Between a quadcopter's deck and the lid of its payload can, 31 mm below, we need a frame that joins the two and holds the battery. Both are fixed by M3 screws 55 mm from the centre, at ±45° and ±135° from the nose, and enter it by up to 6 mm; the 286 g pack measures 136 x 45 x 24 mm, lies centred on a 2 mm foam pad, slides out towards the nose without tools and is held by a level strap 12 mm wide. The lid's rim, 146 mm inside, stands 4 mm above the frame's underside and the pack must pass over it, and a hard landing sends 59 N up through the frame; ten a year, used indoors.

The pack's way out sets the heights. A 2.4 mm floor plus the 2 mm pad puts the pack 4.4 mm up, so it clears the lid's rim by 0.4 mm.

Four posts, 10 mm across and 31 mm high, carry the landing load straight from lid to deck. At their hollow ends, with 4 mm holes for brass inserts, 14.7 N on 66 mm² is 0.2 N/mm².

Cheeks 2 mm thick guide the pack with 1 mm of play each side and flare at the nose to lead it in. A 24 mm wide stop sets its position at the tail. Webs brace the cheeks to the posts, and windows 13.2 mm high in them keep the strap level and in place when it is open. Two openings in the floor save mass.

PETG, printed on the cradle's floor, makes all this in one piece without a mould.

The part in build123d (millimetres):

```python
"""Mount. Four posts round the cradle of the battery, which slides in from the nose up to its stop."""

from math import cos, radians, sin, sqrt
from build123d import *

ARM_Z = 186
ARM_ANGLES = (315, 135, 45, 225)    # from the nose: rotors 1 to 4
POST_H = 48
PLATE_T = 2
PLATE_Z = ARM_Z - POST_H - PLATE_T
M3_INSERT_D = 4
M3_INSERT_L = 6
BATTERY = (136, 45, 24)
STRAP_W = 12
STRAP_Z = 6
LID_Z = 100
LID_BOSS_H = 5
MOUNT_R, MOUNT_POST_D = 55, 10
MOUNT_Z = LID_Z + LID_BOSS_H
MOUNT_H = PLATE_Z - MOUNT_Z
CRADLE_L, CRADLE_T, CHEEK_T, CHEEK_H, BATTERY_PLAY = 100, 2.4, 2, 21, 1
STOP_W, STOP_T = 24, 3                                                       # behind the battery
UP = (Align.CENTER, Align.CENTER, Align.MIN)


def turned(x, y, angle):
    a = radians(angle)
    return x * cos(a) - y * sin(a), x * sin(a) + y * cos(a)


def on_arms(points):
    """Points given along an arm, for all four arms."""
    return [turned(x, y, a) for a in ARM_ANGLES for x, y in points]


POSTS = on_arms([(MOUNT_R, 0)])

cheek_y, end, back = BATTERY[1] / 2 + BATTERY_PLAY, CRADLE_L / 2, -BATTERY[0] / 2 - STOP_T
with BuildPart() as mount:
    with BuildSketch():
        Rectangle(CRADLE_L, 2 * (cheek_y + CHEEK_T))
        Rectangle(-back, STOP_W, align=(Align.MAX, Align.CENTER))
        for angle in (45, 135):
            SlotCenterToCenter(2 * MOUNT_R, MOUNT_POST_D + 2, rotation=angle)
        with Locations((34, 0), (-30, 0)):
            RectangleRounded(20, 28, 5, mode=Mode.SUBTRACT)
    extrude(amount=CRADLE_T)
    # Two cheeks with a lead-in, and the stop
    with BuildSketch():
        Polygon((-end, cheek_y), (end - 5, cheek_y), (end, cheek_y + CHEEK_T / 2), (end, cheek_y + CHEEK_T), (-end, cheek_y + CHEEK_T), align=None)
        mirror(about=Plane.XZ)
        with Locations((back + STOP_T / 2, 0)):
            Rectangle(STOP_T, STOP_W)
    extrude(amount=CHEEK_H, dir=(0, 0, 1))
    # Webs from the cheeks up to the posts, with the windows that keep the strap in place
    for angle in ARM_ANGLES:
        foot = (cheek_y + CHEEK_T / 2) * sqrt(2) + 0.5
        with BuildSketch(Plane.XZ.rotated((0, 0, angle))):
            Polygon((foot, 0), (MOUNT_R - 3, 0), (MOUNT_R - 3, MOUNT_H - 2), (foot, CHEEK_H - 0.2), align=None)
        extrude(amount=1.2, both=True)
    with Locations(*[(0, side * (cheek_y + CHEEK_T + 1.5), STRAP_Z - 0.6) for side in (1, -1)]):
        Box(CRADLE_L, 3, STRAP_W + 1.2, align=UP, mode=Mode.SUBTRACT)
    with Locations(*POSTS):
        Cylinder(MOUNT_POST_D / 2, MOUNT_H, align=UP)
        Cylinder(M3_INSERT_D / 2, M3_INSERT_L + 2, align=UP, mode=Mode.SUBTRACT)
        with Locations((0, 0, MOUNT_H)):
            Hole(M3_INSERT_D / 2, M3_INSERT_L + 2)

result = mount.part
```
